On the neck of a 20 L pesticide tank this ring carries the filler cap, and it unscrews by hand to open the neck fully for rinsing. Measured from the neck's lip, the neck is 102 mm across outside and 97 inside, with a right-hand thread of 6 mm pitch and 106.4 mm crest from 15 to 3 mm below; a flat gasket, 102 x 92 x 2 mm, lies on the lip. The cap's plug, 85.5 mm across, reaches from 4 mm above the lip to 3 mm below and is sealed by an O-ring of 85 x 2.5 mm, its skirt is 118 mm wide inside at the narrowest, and its strap is held by two 2.9 mm screws 62.5 mm from the axis, 13.5 mm to each side and 24 mm below the lip. The maker's moulds can't unscrew; 2,000 a year.

Without an unscrewing mould, a full internal thread can't be released. I break it into six lugs, each 34 mm wide, which reach in to 103 mm and so overlap the neck's crest by 1.7 mm a side. A window in the flange above each lug lets the mould's steel pass straight through. The windows overlap the gasket's outer edge by less than 0.5 mm, so it still seals inside them.

Polypropylene resists the chemicals. The band is 113 mm across, which clears the cap's skirt by 2.5 mm a side.

The flange squeezes the gasket from 2 to 1.6 mm. A short spigot below it centres the gasket and gives the cap's plug an 86 mm bore.

In that bore the O-ring lies in a groove 89.6 mm across and 3 mm wide, cut on a lathe because it is an undercut. It leaves 2.05 mm for the 2.5 mm cord, a squeeze of 18%, which seals and also holds the cap. Two bosses on the band take the strap's screws.

The model, in build123d:

```python
"""Filler ring, about the neck's axis, z up. The neck's lip lies at z = 41 (FILLER_TOP), not at z = 0."""

import math
from collections import namedtuple
from build123d import *

DRAFT, RIB_DRAFT, LEAD_IN = 1, 0.6, 0.5
PILOT_D = 2.3
BOSS_D = 7
FILLER_D = 102
FILLER_TOP = 41
BAND_D, BAND_FOOT, BAND_TOP, BAND_BORE = 113, 6, 45, 107.4
CAP_D = 124
PLUG_D = 86
PLUG_END = 38
SEAL_GROOVE = (89.6, 3)
SEAL_Z = 42
TETHER_SCREW = (13.5, 17)
GASKET_T, GASKET_SET = 2, 1.6
FILLER_PITCH = 6
FILLER_FLANK = 15
FILLER_PLAY = 0.6
FILLER_CREST = 106.4
FILLER_THREAD_Z, FILLER_THREAD_TURN, THREAD_LUG_BORE, THREAD_LUGS, THREAD_LUG_W = 26, 185, 103, 6, 34
ADD, CUT, KEEP = Mode.ADD, Mode.SUBTRACT, Mode.INTERSECT
SIDE = Plane.XZ
CENTRE = ((0, 0),)


def lean(height, angle=DRAFT):
    return abs(height) * math.tan(math.radians(angle))


def both(spots):
    """The spots and their mirror images across the centre line."""
    return [(side * x, y) for x, y in spots for side in (1, -1)]


def turned(profile, at=Plane.XY, mode=ADD):
    """Corners (radius, height), revolved about the plane's normal."""
    with BuildSketch(Plane(at.origin, at.x_dir, -at.y_dir)) as section:
        Polygon(*profile, align=None)
    revolve(section.sketch, Axis(at.origin, at.z_dir), mode=mode)


def pegs(d, z0, z1, spots=CENTRE, draft=0, at=Plane.XY, mode=ADD):
    """Round bosses or holes, d across at z0, which narrow toward z1 by the draft."""
    radii = [d / 2, d / 2 - lean(z1 - z0, draft)][:: 1 if z1 > z0 else -1]
    with Locations(*[at.location * Pos(x, y, (z0 + z1) / 2) for x, y in spots]):
        if draft:
            Cone(*radii, abs(z1 - z0), mode=mode)
        else:
            Cylinder(d / 2, abs(z1 - z0), mode=mode)


def pad(outline, z0, z1, draft=0, corner=0, at=Plane.XY, mode=ADD):
    """An outline at z0, extruded to z1; it narrows that way by the draft."""
    sections = []
    for z, inset in ((z0, 0), (z1, lean(z1 - z0, draft)))[: 2 if draft else 1]:
        with BuildSketch(at.offset(z)) as section:
            Polygon(*grown(outline, -inset), align=None)
            if corner:
                fillet(section.vertices(), corner - inset)
        sections.append(section.sketch)
    if draft:
        loft(sections, ruled=True, mode=mode)
    else:
        extrude(sections[0], z1 - z0, dir=at.z_dir, mode=mode)


def grown(outline, by):
    """The outline with every side moved outward."""
    corners = [Vector(corner) for corner in outline]
    sense = math.copysign(1, sum(a.cross(b).Z for a, b in zip(corners, corners[1:] + corners[:1])))
    normals = [(b - a).normalized().cross(Vector(0, 0, sense)) for a, b in zip(corners, corners[1:] + corners[:1])]
    return [tuple(corner + (m + n) * (by / (1 + m.dot(n))))[:2] for corner, m, n in zip(corners, normals[-1:] + normals, normals)]


def box(x0, x1, y0, y1):
    return [(x0, y0), (x1, y0), (x1, y1), (x0, y1)]


def oblong(width, depth, x=0, y=0):
    return box(x - width / 2, x + width / 2, y - depth / 2, y + depth / 2)


Thread = namedtuple("Thread", "pitch middle flank play")
FILLER_THREAD = Thread(FILLER_PITCH, (FILLER_CREST + THREAD_LUG_BORE) / 2, FILLER_FLANK, FILLER_PLAY)


def thread_width(form, d, tip, rib=False):
    """At the diameter d, of a groove or a rib that is narrowest at the diameter tip."""
    return (form.pitch + (-form.play if rib else form.play)) / 2 + math.copysign(lean(d - form.middle, form.flank), (d - form.middle) * (form.middle - tip))


def helical(form, tip, base, start, turns, at=Plane.XY, mode=CUT):
    """Cuts a right-hand groove, or adds a rib, between two diameters, from start along the plane's normal."""
    corners = [(d / 2, side * thread_width(form, d, tip, mode == ADD) / 2) for d, side in ((tip, -1), (base, -1), (base, 1), (tip, 1))]
    with BuildPart(mode=Mode.PRIVATE) as half_turn:
        with BuildLine():
            Helix(form.pitch, form.pitch / 2, form.middle / 2)
        with BuildSketch(SIDE):
            Polygon(*corners, align=None)
        sweep(is_frenet=True)
    for k in range(2 * turns):
        add(at.location * Pos(0, 0, start + k * form.pitch / 2) * Rot(0, 0, 180 * k) * half_turn.part, mode=mode)


NECK_THREAD = Plane(Pos(0, 0, FILLER_THREAD_Z) * Rot(0, 0, FILLER_THREAD_TURN))
CAP_SEAT = FILLER_TOP + GASKET_SET
FILLER_GASKET = (FILLER_D, PLUG_D + 6, GASKET_T)
TETHER_Y = CAP_D / 2 + 0.5
LUG_PLACES = [Plane(NECK_THREAD.location * Pos(0, 0, FILLER_PITCH * (0.5 + share)) * Rot(0, 0, 360 * share)) for share in ((k + 0.5) / THREAD_LUGS for k in range(THREAD_LUGS))]


def lug_windows():
    """A window in the ring's flange over each lug, outside the seal, lets the lug leave the mould."""
    inner, outer, height = THREAD_LUG_BORE / 2 - 0.2, BAND_BORE / 2 + 0.6, BAND_TOP - FILLER_THREAD_Z
    with BuildPart() as part:
        for lug in LUG_PLACES:
            with BuildPart():
                turned([(inner, 0), (outer, 0), (outer + lean(height, RIB_DRAFT), height), (inner - lean(height, 3), height)], lug)
                pad(box(30, BAND_D, -THREAD_LUG_W / 2 - 1, THREAD_LUG_W / 2 + 1), 0, height, -4, at=lug, mode=KEEP)
    return part.part


machined = True

band, bore, seat, lip = BAND_D / 2, BAND_BORE / 2, PLUG_D / 2, FILLER_GASKET[1] / 2 + 0.3
with BuildPart() as lugs:
    helical(FILLER_THREAD, THREAD_LUG_BORE, BAND_BORE + 2.6, FILLER_PITCH / 2, 1, NECK_THREAD, ADD)
    with BuildPart(mode=KEEP):
        for lug in LUG_PLACES:
            pad(box(40, BAND_D, -THREAD_LUG_W / 2, THREAD_LUG_W / 2), -FILLER_PITCH / 2, FILLER_PITCH / 2, at=lug)
with BuildPart() as part:
    turned([(band + 0.4, BAND_FOOT), (band, BAND_TOP), (seat + LEAD_IN, BAND_TOP), (seat + 0.1, BAND_TOP - LEAD_IN), (seat, PLUG_END), (lip - 0.1, PLUG_END), (lip, CAP_SEAT),
            (bore, CAP_SEAT), (bore + 0.4, BAND_FOOT)])
    with BuildPart():
        pegs(BOSS_D + 0.5, TETHER_Y, bore - 5, both([TETHER_SCREW]), -3, SIDE)
        pad(oblong(2 * TETHER_SCREW[0], 2, 0, TETHER_SCREW[1]), TETHER_Y, bore - 5, -DRAFT, at=SIDE)
        pegs(BAND_D - 2, BAND_FOOT, BAND_TOP, mode=CUT)
    pegs(PILOT_D, TETHER_Y, TETHER_Y - 8, both([TETHER_SCREW]), RIB_DRAFT, SIDE, CUT)
    add(lug_windows(), mode=CUT)
    add(lugs.part)
    if machined:
        pegs(SEAL_GROOVE[0], SEAL_Z - SEAL_GROOVE[1] / 2, SEAL_Z + SEAL_GROOVE[1] / 2, mode=CUT)

result = part.part
```
